Grip on wet, sloping grass is the whole purpose of this tyre for a robotic mower's front wheel. It is moulded onto a finished PP-GF30 wheel.

Measure from the wheel's outer rim face, outward positive:

- The rim is 112 mm in radius and runs from -33 to 0.
- Its face has a ring of 24 holes at 103 mm radius, each 5 mm wide at the mouth and 7 mm at the back of a 3 mm wall.
- A hard cover of 97 mm radius fills the middle of the face, from 0 to 3.
- The gearing expects a radius of 124 mm over the tread. The wheel arch begins at 132 mm.

The drive reaches 8 N m, and the wheel carries 44 N at rest. The tyre must not creep round or peel off the rim. It meets sun, frost and stones. We need 200,000 a year.

The material is a TPE that bonds to polypropylene, so one moulding step both shapes and fixes the tyre. No glue and no stretching are needed on the line.

The bond is not trusted alone. The TPE also fills the 24 holes and widens inside them, toward the back of the wall. If the bond failed, 8 N m would put 8 / (0.103 x 24) = 3.2 N on each key, about 0.16 MPa across its neck.

A 4 mm layer covers the rim and turns 3 mm thick over its outer face, up to the cover. That edge protects the hard rim from kerbs.

Two rows of 24 lugs stand 8 mm high, to the 124 mm radius. The rows are offset by half a pitch, so one lug is always biting as another leaves. Each lug is six-sided and narrows from 12 to 6 mm round the tread. That helps it to dig in, to shed grass and to leave the tool. The tool's parting line steps between the rows.

The part in CadQuery (millimetres):

```python
"""Front tyre. Z runs outward along the axle from the mower's centre line; the wheel's outer rim face is at z = 185."""

import cadquery as cq

WHEEL_R = 124
TYRE_IN, TYRE_OUT, TYRE_R, RIM_R, COVER_R = 152, 188, 116, 112, 97
LUGS = 24
LUG_ROWS = (161, 179)
SPOKE_TOP = 177
TYRE_KEY_R, TYRE_KEY = 103, (5, 7)  # the tyre is moulded through a ring of holes in the rim, which widen inward


def hexagonal(length, width, nose):
    """Corners of a six-sided pad, pointed along the plane's x."""
    return [
        (length / 2, 0),
        (length / 2 - nose, width / 2),
        (nose - length / 2, width / 2),
        (-length / 2, 0),
        (nose - length / 2, -width / 2),
        (length / 2 - nose, -width / 2),
    ]


def turned(tool, count, start=0.0):
    return cq.Workplane("XY").newObject(
        [tool.rotate((0, 0, 0), (0, 0, 1), start + 360 * k / count).val() for k in range(count)]
    )


def tyre_keys():
    (neck, head), face = (d / 2 for d in TYRE_KEY), TYRE_OUT - 3
    key = (
        cq.Workplane("XZ")
        .polyline([(0, face), (neck, face), (head, face - 1.8), (head, face - 3), (0, face - 3)])
        .close()
        .revolve(360, (0, 0, 0), (0, 1, 0))
    )
    return turned(key.translate((TYRE_KEY_R, 0, 0)), LUGS)


def lug(z, length):
    return (
        cq.Workplane("YZ", origin=(TYRE_R - 0.5, 0, z))
        .polyline(hexagonal(12, length, 2))
        .close()
        .workplane(offset=WHEEL_R - TYRE_R + 0.5)
        .polyline(hexagonal(6, length - 3.5, 1))
        .close()
        .loft(ruled=True)
    )


tyre = (
    cq.Workplane("XZ")
    .moveTo(COVER_R + 0.3, TYRE_OUT - 3)
    .lineTo(RIM_R - 0.2, TYRE_OUT - 3)
    .lineTo(RIM_R, SPOKE_TOP)
    .lineTo(RIM_R - 0.4, TYRE_IN)
    .lineTo(TYRE_R, TYRE_IN)
    .lineTo(TYRE_R, TYRE_OUT - 1)
    .tangentArcPoint((TYRE_R - 1, TYRE_OUT), relative=False)
    .lineTo(COVER_R + 0.3, TYRE_OUT)
    .close()
    .revolve(360, (0, 0, 0), (0, 1, 0))
    .union(turned(lug(LUG_ROWS[1], 15.5), LUGS // 2, 90))
    .union(turned(lug(LUG_ROWS[1], 12), LUGS // 2, 90 + 360 / LUGS))
    .union(turned(lug(LUG_ROWS[0], 14), LUGS, 90 + 180 / LUGS))
    .union(tyre_keys())
)

result = tyre
```
